Two joints in each arm latch of a folding drone need a pivot pin, and I want one pin for both. The latch has four sets per aircraft, so that is 2,400 pins a year.

Measure from the outer face of each joint. The first is a lug 28 mm wide with a 6.4 mm slot in its middle. The second is a lever with a 7.4 mm slot, flanked by the cheeks of a sliding catch that make it 28.8 mm wide overall. The catch must stay free to slide 4 mm across the pin, on slots 5.3 mm wide. In both slots sits a link eye, 6 mm wide. Lug, lever and eye are bored 5 mm.

The link pushes with up to 800 N as the latch passes dead centre, and the eye turns under that load. Expect grit, water and vibration. A mechanic must be able to take the pin out with hand tools.

Wear matters more than strength here, because the eye turns under load with grit about. I turn the pin from 420 stainless, harden it and grind the shank to 4.95 mm, which leaves 0.05 mm in the 5 mm bores.

The 800 N acts across the lever's slot. With 400 N a side and about 3.7 mm of leverage, the pin bends to roughly 124 MPa, little for hardened 420. In double shear it sees 21 MPa.

A 9 mm head, 2 mm thick, stops one end. The grip is 29.2 mm. That leaves 0.4 mm at the sliding catch, so it is held but not pinched, and 1.2 mm at the plain lug. Beyond the grip is a groove, 4 mm in diameter and 0.75 mm wide, for a standard size 4 retaining clip, which comes off with pliers. A 0.5 mm chamfer leads the end through the bores.

The part in build123d (millimetres):

```python
"""Link pin."""

from build123d import *

ADD = Mode.ADD
PLAN = Plane.XY
FRONT = Plane.XZ  # sketches in (x, z), with depth along -y
LINK_PIN_D, LINK_PIN_GRIP, CLIP_GROOVE = 4.95, 29.2, (4, 0.75)  # groove for DIN 6799 size 4


def outline(corners, radius=0):
    """A polygon; a corner's third number is its own radius."""
    face = Face(Wire.make_polygon([p[:2] for p in corners]))
    for p in corners:
        if r := p[2] if len(p) > 2 else radius:
            face = face.fillet_2d(r, [face.vertices().sort_by_distance(p[:2])[0]])
    return face


def spun(profile, on=PLAN, mode=ADD):
    """Revolves corners (r, z) about the plane's normal."""
    revolve(on * (FRONT * outline(profile)), Axis(on.origin, on.z_dir), mode=mode)


r, (groove, wide), end = LINK_PIN_D / 2, CLIP_GROOVE, -LINK_PIN_GRIP
with BuildPart() as pin:
    spun([(0, 2), (4.5, 2), (4.5, 0), (r, 0), (r, end), (groove / 2, end), (groove / 2, end - wide), (r, end - wide), (r, end - 2), (r - 0.5, end - 2.5), (0, end - 2.5)])

result = pin.part
```
